A cross bar on top of the rover keeps the frame level between its two rockers. It swings 5° each way about an upright pivot in its middle, which is the datum.

The pivot's boss is pushed in from below. It has press seats of 25.04 mm at the bottom and 24.04 at the top, made for a bar 40 mm high. At 324 mm to each side and 9 mm behind the pivot, an upright M8 bolt holds a link's rod end, 40 mm below the bar's middle. A 12 mm sleeve fills the height between rod end and bar, and may enter it.

The links pull in opposition to the pivot, both forward or both back: 1.07 kN each at full arm reach, and briefly 1.8 kN. Weight counts. Two a year.

Both links pull the same way, so the bar bends most at its pivot: 1.07 kN × 0.324 m = 347 N m. A closed tube also resists the twist from links that pull 40 mm too low.

I take 40 × 40 mm tube in 6063-T6 with a 4 mm wall. Less the pivot's holes, its section is 5.8 cm³: 60 MPa of plain bending, and 101 at the brief peak, of 170. Twist and the holes' edges raise that peak to an estimated 136. With a 2 mm wall the peak would reach 170, with nothing left for the twist.

The boss is pressed into reamed holes, 25 mm below and 24 above, so that it passes the lower wall freely. No weld softens the middle.

At the links, the lower wall has 12.2 mm holes and the upper one 8.4. The sleeve stands against the upper wall from inside, so the bolt clamps that wall alone and cannot crush the tube. The ends are mitred at 56°.

The model, in FreeCAD:

```python
"""Differential bar."""

import math
import FreeCAD as App
import Part
from FreeCAD import Vector

CLEAR = {3: 3.4, 4: 4.5, 5: 5.5, 6: 6.4, 8: 8.4}
LEG_Y = 340
LEG_W = 25
LEG_WALL = 2
TONGUE_PLAY = 0.4  # in the raw tube
HUB_T = LEG_W - 2 * LEG_WALL - TONGUE_PLAY
BAR = 40
BAR_WALL = 4
BAR_HALF = 335
BAR_MITRE = 56
BAR_PIN_BACK = 9
ROD_END_W = 12
LINK_Y = LEG_Y - (HUB_T + ROD_END_W) / 2
BAR_SEATS = (25, 24)
LINK_SLEEVE_HOLE = 12.2


def hole(diameter, x=0, y=0):
    return Part.makeCylinder(diameter / 2, 2 * BAR, Vector(x, y, -BAR))


def blind(diameter, depth, x=0, y=0):
    return Part.makeCylinder(diameter / 2, depth, Vector(x, y, -depth))


slant = BAR / 2 * math.tan(math.radians(BAR_MITRE))

# x across the rover, y to its rear
outline = Part.makePolygon([
    Vector(slant - BAR_HALF, -BAR / 2, -BAR / 2),
    Vector(BAR_HALF - slant, -BAR / 2, -BAR / 2),
    Vector(BAR_HALF + slant, BAR / 2, -BAR / 2),
    Vector(-BAR_HALF - slant, BAR / 2, -BAR / 2),
    Vector(slant - BAR_HALF, -BAR / 2, -BAR / 2),
])
bar = Part.Face(outline).extrude(Vector(0, 0, BAR))

bore = BAR - 2 * BAR_WALL
length = 2 * (BAR_HALF + slant + BAR)
bar = bar.cut(Part.makeBox(length, bore, bore, Vector(-length / 2, -bore / 2, -bore / 2)))

bar = bar.cut(hole(BAR_SEATS[1]))
bar = bar.cut(blind(BAR_SEATS[0], BAR))
for x in (-LINK_Y, LINK_Y):
    bar = bar.cut(hole(CLEAR[8], x, BAR_PIN_BACK))
    bar = bar.cut(blind(LINK_SLEEVE_HOLE, BAR, x, BAR_PIN_BACK))

result = bar.removeSplitter()
Part.show(result)
```
